At the inner end of a field rover's suspension arm, this piece turns on a fixed steel sleeve 16 mm in diameter and sets the arm's place along it. The sleeve is held between two cheeks 50.5 mm apart, with the chassis 25 mm behind its axis; two plastic bushes run on it, each 18 mm outside, 12 mm long with its flange, the flange 24 mm in diameter and 1 mm thick. A steel tube of 25.4 mm diameter meets the piece square to the axis, its end 12 mm out, and brings up to 1.5 kN; 24 pieces a year work in mud and rain.

This eye locates the arm, so its length follows from the gap: 50.5 mm less two 1 mm flanges and about 1 mm of play leaves 47.5 mm. It is turned from S235 bar, which welds well to the tube.

The outside is 34.9 mm. A flat milled 12 mm from the axis cuts that circle to a face 25.4 mm wide, the tube's own diameter, so the tube can be cut square instead of being coped to a curve. The flat is 28 mm long, a little more than the tube, and leaves full-round collars at both ends. Under it 3 mm of wall remains round the bore.

Welding pulls that thin place, so the 18 mm bore is reamed afterwards, in line with the arm's other eye. The bushes are then pressed in from both ends. They carry 1500 / (2 x 12 x 16) = 3.9 MPa. The eye clears the chassis by over 7 mm.

The model, in build123d:

```python
"""Arm eye."""

from build123d import *

BUSH_D = 14
PIVOT_BUSH_D = 18
EYE_FLOAT = 4  # one eye of each pair locates the wishbone; the other is so much shorter, and takes up what welding draws
EYE_D = 34.925
EYE_L = 47.5
EYE_FLAT = 12
EYE_FLAT_W = 28


def broken(outline):
    """(diameter, z) corners as (radius, z) points; a third number is that corner's chamfer."""
    corners, points = [Vector(c[0] / 2, c[1]) for c in outline], []
    for k, (row, here) in enumerate(zip(outline, corners)):
        sides = [here + (corners[(k + way) % len(corners)] - here).normalized() * row[2] for way in (-1, 1)] if len(row) > 2 else [here]
        points += [(p.X, p.Y) for p in sides]
    return points


def outline_of(points, plane=Plane.XY, radius=0):
    """A closed sketch through the points, with its corners rounded."""
    with BuildSketch(plane, mode=Mode.PRIVATE) as sketch:
        with BuildLine():
            Polyline(*points, close=True)
        make_face()
        if radius:
            fillet(sketch.vertices(), radius)
    return sketch.sketch


def half_section(outline):
    """The sketch that a turned piece is revolved from."""
    return outline_of(broken(outline), Plane.XZ)


def eye_section(length, d, bore=BUSH_D):
    return [(bore, -length / 2, 0.5), (d, -length / 2, 1), (d, length / 2, 1), (bore, length / 2, 0.5)]


ARM_EYE, FREE_ARM_EYE = (eye_section(length, EYE_D, PIVOT_BUSH_D) for length in (EYE_L, EYE_L - EYE_FLOAT))
section = ARM_EYE

with BuildPart() as eye:
    revolve(half_section(section), Axis.Z)
    with Locations((0, EYE_FLAT, 0)):  # the tube's end stands here
        Box(EYE_D, EYE_D, EYE_FLAT_W, align=(Align.CENTER, Align.MIN, Align.CENTER), mode=Mode.SUBTRACT)

result = eye.part
```
